One crank moves three legs on each side of a walking robot. This pin stands on the crank disc and carries three moulded beams.
- Datum: the disc's outer face, x outward.
- The disc has a 5.6 mm bore, 6.2 mm long. Round its rear end is a cross recess, 7.1 mm across with 1.9 mm arms, 1.0 mm deep. A fixed rail passes 8.0 mm behind the datum.
- Beams, 12.5 mm thick, are centred at x 11.75, 29.75 and 47.75. Each has a 5.7 mm hole with a sprung throat, 5.1 mm wide and 1.0 mm long, at its middle. The beams must turn freely and stay on endwise.
- Loose spacers with 5.7 mm bores fill the gaps.
- Nothing may stand out beyond the outer beam, at x 54.
- Worst load: 13.6 N sideways at the outermost beam, with a leg held. Speed 60 rpm, dry.
- Pupils fit and remove it without tools.
- 40,000 a year.

The load sits far out, so bending rules. At the disc's face, 13.6 N x 47.75 mm = 649 N mm gives 40 MPa in a 5.5 mm pin. At the first neck, 4.9 mm thick, it is 43 MPa. Acetal yields at about 65 MPa and runs dry against moulded beams, so it does both jobs.

The 5.5 mm diameter leaves 0.2 mm of play in the beams' holes. Three necks of 4.9 mm take the throats with the same play: each beam clicks in and is held endwise, but runs on the full diameter. Ramps of 20 degrees lead in and out of each neck.

The pin slides through the disc from behind, up to a 7.2 mm head. A cross under the head drops into the recess, so the pin can't turn in the disc. The head ends 7.4 mm behind the datum, 0.6 mm clear of the rail.

The mould parts through the axis. The gate is at the tip, which ends 4 mm inside the outer beam, where its stub touches nothing.

CAD program (FreeCAD, mm):

```python
"""Crank pin. Along x from the disc's face. It slides through the disc from behind, up to its keyed head, and the inner link keeps it there"""

import math

import FreeCAD as App
import Part
from FreeCAD import Vector

PITCH = 12.5
HALF = PITCH / 2
THROAT = 5.1
LAND = 1.0
THROAT_ANGLE = 20
HEAD = 5.5
THROAT_RUN = 1 / math.tan(math.radians(THROAT_ANGLE))
LEAD_IN = 0.4
UPPER = 5.5
PULLEY_WIDTH = 5.2
FLOAT, LINK_GAP = 0.15, 1.0
LAYER = PITCH + PULLEY_WIDTH + 2 * FLOAT
INNER_Y = UPPER * PITCH + PITCH + LINK_GAP
LEG_Y, OUTER_Y = INNER_Y + LAYER, INNER_Y + 2 * LAYER
PLAY, RUNNING = 0.2, 0.1  # on the diameter, of a moulded bearing and of a seat
PIN_NECK = THROAT - PLAY
PIN_END = 2.2
DISC_CROSS_DEPTH = 1.0
DISC_Y = INNER_Y - LAYER + HALF
CRANK_SEAT, CRANK_HEAD, CRANK_HEAD_LENGTH, CRANK_KEY = 6.2, 7.2, 1.2, (7.0, 1.8)


def cross(size, depth):
    span, arm = size
    flat = Part.makeBox(depth, span, arm, Vector(0, -span / 2, -arm / 2))
    upright = Part.makeBox(depth, arm, span, Vector(0, -arm / 2, -span / 2))
    disc = Part.makeCylinder(span / 2, depth, Vector(0, 0, 0), Vector(1, 0, 0))
    return flat.fuse(upright).removeSplitter().common(disc)


def head_outline(end):
    """Half section of the lead-in at the end of a stud or pin."""
    return [(end - LEAD_IN, HEAD / 2), (end, HEAD / 2 - LEAD_IN), (end, 0)]


def pin_outline(throats):
    """Half section of a pin, from its first neck to its end: the throat of each beam that it carries clicks into a neck."""
    run_out = LAND / 2 + (HEAD - PIN_NECK) / 2 * THROAT_RUN
    neck = ((-run_out, HEAD), (-LAND / 2, PIN_NECK), (LAND / 2, PIN_NECK), (run_out, HEAD))
    return [(x + step, diameter / 2) for x in throats for step, diameter in neck] + head_outline(throats[-1] + PIN_END)


back = -CRANK_SEAT - CRANK_HEAD_LENGTH
head = [(back, 0), (back, HEAD / 2), (back + LEAD_IN, CRANK_HEAD / 2), (-CRANK_SEAT, CRANK_HEAD / 2), (-CRANK_SEAT, HEAD / 2)]
outline = head + pin_outline([y - DISC_Y for y in (INNER_Y, LEG_Y, OUTER_Y)])
points = [Vector(x, y, 0) for x, y in outline]
profile = Part.Face(Part.makePolygon(points + points[:1]))
pin = profile.revolve(Vector(0, 0, 0), Vector(1, 0, 0), 360)

key = cross(CRANK_KEY, DISC_CROSS_DEPTH - RUNNING).translated(Vector(-CRANK_SEAT, 0, 0))

result = pin.fuse(key).removeSplitter()
Part.show(result)
```
